When power fails, a pin must catch the motor shaft of a robot's wrist drive. Design the piece on the shaft that it catches. The shaft is 15.01 mm across and turns at up to 6,060 rpm; a 101:1 gear follows, and the joint may turn by 1° at most before it is held.

The piece is clamped between friction rings, 24 mm outside, by 53 N, and slips at up to 0.19 Nm to spare the gear. Its lower face lies 2.5 mm above the bearing carrier. The pin rises parallel to the shaft, 23 mm from its axis. Its 8 mm head is 1.5 mm high, with its top at 1.9 mm when released and 3.9 mm when engaged. A 2.5 mm stem on the head always stands in the piece's plane. A fixed wall begins 22.1 mm from the axis. 9,000 a year.

The 1° limit sets the number of arms. Four give 360 / 4 / 101 = 0.89° at the joint; three would give 1.19°. That is for a joint at rest. One caught at full speed runs on while the star slips: the motor's rotor and the gear's input alone carry about 0.8 J, and 0.8 / 0.19 = 4.2 rad of slip is 2.4° at the joint, or more with the moving arm behind it. So from full speed the 1° is missed, and no other shape of star would meet it: to stop 0.8 J within 1° at the joint, or 1.76 rad at the shaft, takes 0.8 / 1.76 = 0.45 Nm, but the star must slip at 0.19 Nm to spare the gear. The brief has to change here, to a longer run from full speed or a lower top speed. Until the buyer settles which, this need is not met.

The arms are struck each time the brake catches a moving joint, so I stamp the star from 1.5 mm spring steel. They taper from 7 mm at the root to 3 mm at the tip, which lets them spring and keeps the inertia low.

They end 21 mm from the axis. That is 0.75 mm short of the pin's stem, yet 2 mm over the edge of its head, which begins at 19 mm. Engaged, the head covers 1.4 mm of the star's thickness; released, it lies 0.6 mm below.

At the slip torque the pin pushes with only 0.19 / 0.020 = 9.5 N; the blow itself is far more. At 6,060 rpm the star alone carries 0.19 J. If arm and pin together give 0.1 mm per kN, that peaks near 1.9 kN, or about 1,350 MPa at the arm's root. So the star must be hardened and tempered to about 50 HRC after stamping, and catches at full speed are still to be tested. The hub is at least 12.3 mm in radius, so the friction rings bear on their full width. The 15.1 mm bore lets the star turn on the shaft when it slips.

The part in FreeCAD (millimetres):

```python
"""Size 0 brake star. z = 0 is its lower face, 2.5 mm above the bearing carrier."""

import FreeCAD as App
import Part
from FreeCAD import Vector
from math import cos, radians, sin, tan

BEARING_D = 15
STAR_T, STAR_HUB_R, STAR_TIP, STAR_ROOT, STAR_ARMS = 1.5, 13, 3, 7, 4
PIN_STEM = 2.5

stator_r = 19
brake_r = stator_r + 4


def polar(r, angle):
    return r * cos(radians(angle)), r * sin(radians(angle))


def half_section(points):
    """A face through (x, y) corners; a third number rounds that corner."""
    corners = [Vector(x, y, 0) for x, y, radius in points]
    arcs = []
    for k, (x, y, radius) in enumerate(points):
        corner = corners[k]
        back = (corners[k - 1] - corner).normalize()
        ahead = (corners[(k + 1) % len(corners)] - corner).normalize()
        half = back.getAngle(ahead) / 2
        length = radius / tan(half)
        middle = (back + ahead).normalize() * (radius / sin(half) - radius)
        arcs.append((corner + back * length, corner + middle, corner + ahead * length))
    edges = []
    for k, (start, middle, end) in enumerate(arcs):
        edges.append(Part.Arc(start, middle, end).toShape())
        edges.append(Part.LineSegment(end, arcs[(k + 1) % len(arcs)][0]).toShape())
    return Part.Face(Part.Wire(edges))


def star_corners():
    """The brake star's outline as (x, y, corner radius); its arms stop short of the pin's stem, and taper, to spring when they strike."""
    tip, corners = brake_r - PIN_STEM / 2 - 0.75, []
    for k in range(STAR_ARMS):
        turn = App.Rotation(Vector(0, 0, 1), k * 360 / STAR_ARMS)
        arm = [(STAR_HUB_R - 1, -STAR_ROOT / 2, 3), (tip, -STAR_TIP / 2, 1), (tip, STAR_TIP / 2, 1), (STAR_HUB_R - 1, STAR_ROOT / 2, 3),
               (*polar(STAR_HUB_R, 180 / STAR_ARMS), 10)]
        for x, y, radius in arm:
            p = turn.multVec(Vector(x, y, 0))
            corners.append((p.x, p.y, radius))
    return corners


def make_brake_star():
    star = half_section(star_corners()).extrude(Vector(0, 0, STAR_T))
    return star.cut(Part.makeCylinder((BEARING_D + 0.1) / 2, STAR_T))


result = make_brake_star()
Part.show(result)
```
